This pinion sits on the shaft of a tiny motor and starts the gear train of a hobby servo. Heights are from the deck that the shaft comes through.

The shaft is steel, 0.8 mm, with eight straight ridges that bring it to 0.85 mm. It ends at 1.45. The pinion must go on with one push, to a repeatable height, and stay on without glue.

It drives an acetal wheel of 49 teeth at 6.125:1, on 5.7 mm centres: module 0.2, 20 degrees, tip 10 mm, from 0.15 to 0.95. Another wheel passes overhead at 2.35. The motor runs at up to 21,000 rpm and stalls at 1.9 N mm. We need 300,000 a year.

With eight teeth of module 0.2 there is hardly any material round the shaft: 0.25 mm between bore and tooth root. The press fit decides the material. The bore is 0.79 mm, so the ridges are 0.06 mm oversize in it, and nylon stretches over them where a stiffer plastic could split. It also runs against acetal, and unlike plastics wear each other less.

Eight standard teeth would be badly undercut, so they are shifted outward by 0.8 of a module, to a tip of 2.2 mm.

A closed cap 0.4 mm thick lands on the shaft's end and sets the height: the pinion then runs from 0.05 to 1.85 mm, past the wheel on both sides and 0.5 mm below the one overhead. The cap also takes the gate at its centre. The plastic spreads evenly from there and leaves no weld line to split.

CAD program (build123d, mm):

```python
"""Motor pinion. Its open end is at z = 0, which is 0.05 above the deck."""

import math
from collections import namedtuple
from build123d import *

MOTOR_CENTRES = 5.7
Stage = namedtuple("Stage", "module pinion wheel centres face pressure shift pinion_d wheel_d backlash")
STAGE_1 = Stage(0.2, 8, 49, MOTOR_CENTRES, 0.8, 20, 0.8, 2.2, 10, 0.05)
TIP_ROOM, ROOT_H = 0.06, 0.12  # under the mating tips, and the least height of a round root
KNURL_GRIP = 0.01
PINION_H = 1.8
PINION_CAP = 0.4
MOTOR_SHAFT_D = 0.8
ON_BASE = (Align.CENTER, Align.CENTER, Align.MIN)


def polar(radius, angle):
    return Vector(radius, 0).rotate(Axis.Z, angle)


def involute(angle):
    return math.tan(angle) - angle


def toothed(stage, teeth, shift, tip, root, toward):
    """A spur gear's outline with round roots, and with one tooth pointing at the angle toward."""
    pressure = math.radians(stage.pressure)
    pitch_d = stage.module * teeth
    base = pitch_d / 2 * math.cos(pressure)
    foot = max(base, root + ROOT_H)
    flank = (foot, (foot + tip) / 2, tip)
    step = 360 / teeth

    def half(r):
        """Half a tooth's thickness at that radius, in degrees."""
        at_pitch = (math.pi / 2 + 2 * shift * math.tan(pressure)) / teeth - stage.backlash / 2 / pitch_d
        return math.degrees(at_pitch + involute(pressure) - involute(math.acos(min(base / r, 1))))

    with BuildSketch() as gear:
        with BuildLine():
            for mid in (toward + k * step for k in range(teeth)):
                ThreePointArc(*(polar(r, mid - half(r)) for r in flank))
                ThreePointArc(polar(tip, mid - half(tip)), polar(tip, mid), polar(tip, mid + half(tip)))
                ThreePointArc(*(polar(r, mid + half(r)) for r in reversed(flank)))
                ThreePointArc(polar(foot, mid + half(foot)), polar(root, mid + step / 2), polar(foot, mid + step - half(foot)))
        make_face()
    return gear.sketch


def root_radius(stage, mate_d):
    return stage.centres - mate_d / 2 - TIP_ROOM


def pinion_outline(stage, toward):
    """A tooth points at the mating wheel."""
    return toothed(stage, stage.pinion, stage.shift, stage.pinion_d / 2, root_radius(stage, stage.wheel_d), toward)


with BuildPart() as pinion:
    extrude(pinion_outline(STAGE_1, 180), PINION_H)
    Cylinder((MOTOR_SHAFT_D - KNURL_GRIP) / 2, PINION_H - PINION_CAP, align=ON_BASE, mode=Mode.SUBTRACT)

result = pinion.part
```
